Background: the output rod of a linear actuator slides 300 mm at up to 500 mm/s, over a drive screw that stands inside it. Datum: front face of the carriage that pulls it.

- Carriage: 18.5 H7 bore, 13 deep, then M18 × 1 to 30 deep, on the rod's axis; tightened to 20 N m.
- Front end 366 mm ahead, taking a tool holder with an M18 × 1 male thread 20 long and a 22 mm collar.
- Runs in a 22 mm bush that, with the rod fully out, lies 28 to 43 mm ahead of the datum, and in a rubber wiper.
- Inside: a 12 mm screw with a 14.9 mm plastic support that slides between 321 and 14 mm ahead of the datum; the screw's end leads it by 3 mm.
- Loads: 507 N along the axis; 18.7 N m of bending at the bush.
- Dust and dry swarf.
- 1,200 a year.

A hard, smooth outside and a true bore are both needed, so the rod is turned from C45 tube, reamed to 15 mm, ground and hard chromed. It is 21.88 mm before chrome, which leaves running play in the bush. Bending gives 18.7 N m / 801 mm³ = 23 MPa.

A ground 18.48 mm spigot, 12 mm long, centres the rod in the carriage, and the M18 × 1 thread behind it only pulls. The weakest section is the thread's relief, 16.6 mm outside and 15 mm inside, or 40 mm². Tightening to 20 N m pulls about 20 / (0.2 × 0.018) = 5,560 N, which is 140 MPa there.

Two flats, 19 mm across, hold the rod while the tool holder is tightened. They end 18 mm ahead of the carriage, so they stay 10 mm short of the bush at full stroke.

The model, in CadQuery:

```python
"""Rod. z = 0 at its front end and z runs back toward the carriage, whose front face, the datum, is at z = 366."""

import cadquery as cq

STROKE = 300
OVERTRAVEL = 2  # to each bumper
FINE_PITCH = 1
LEAD_IN, EDGE = 0.5, 0.3  # chamfers: where pieces enter, and on small edges
CAP_T = 16
BOSS_L = 20
BUMPER_L = 11
BUMPER_SEAT = 5
CARRIAGE_Z = CAP_T + BOSS_L + BUMPER_L - BUMPER_SEAT + OVERTRAVEL + STROKE  # its front, retracted
ROD_D, ROD_OUT = 22, 22
ROD_PLAY, ROD_BORE = 0.12, 15  # play before chrome; the bore is reamed H8
ROD_L = ROD_OUT + CARRIAGE_Z
ROD_SEAT_D, ROD_SPIGOT_L, ROD_SPIGOT_PLAY = 18.5, 12, 0.02  # a ground spigot centres the rod in the carriage
ROD_THREAD_D, ROD_END_L = 18, 26  # the thread runs on from the spigot to this far behind the shoulder
ROD_AF, ROD_FLATS_L, ROD_FLATS_Z, ROD_FLATS_R = 19, 10, ROD_L - 10, 4  # spanner flats, which never reach the bush
RELIEF_W, RELIEF_DEPTH = 2, 0.7  # thread run-outs
PLUG_THREAD_D = 18
PLUG_TAP_L = 22
PLUG_SOCKET_L = 26

r, spigot, thread, plug = (ROD_D - ROD_PLAY) / 2, (ROD_SEAT_D - ROD_SPIGOT_PLAY) / 2, ROD_THREAD_D / 2, PLUG_THREAD_D / 2
core, relief, end = plug - FINE_PITCH / 2, ROD_L + ROD_SPIGOT_L, ROD_L + ROD_END_L
rod = (
    cq.Workplane("XZ")
    .polyline([
        (plug + EDGE, 0), (r - LEAD_IN, 0), (r, LEAD_IN), (r, ROD_L), (spigot, ROD_L), (spigot, relief - EDGE), (spigot - EDGE, relief),
        (thread - RELIEF_DEPTH, relief), (thread - RELIEF_DEPTH, relief + RELIEF_W), (thread, relief + RELIEF_W),  # M18 x 1
        (thread, end - LEAD_IN), (thread - LEAD_IN, end), (ROD_BORE / 2 + EDGE, end), (ROD_BORE / 2, end - EDGE),
        (ROD_BORE / 2, PLUG_SOCKET_L), (core, PLUG_SOCKET_L), (core, PLUG_TAP_L),
        (plug, PLUG_TAP_L), (plug, EDGE),  # M18 x 1
    ])
    .close()
    .revolve(360, (0, 0, 0), (0, 1, 0))
)
flats = (  # spanner flats
    cq.Workplane("XZ")
    .pushPoints([(s * (ROD_AF / 2 + ROD_FLATS_R), ROD_FLATS_Z) for s in (-1, 1)])
    .slot2D(ROD_FLATS_L + 2 * ROD_FLATS_R, 2 * ROD_FLATS_R, 90)
    .extrude(ROD_D, both=True)
)

result = rod.cut(flats)
```
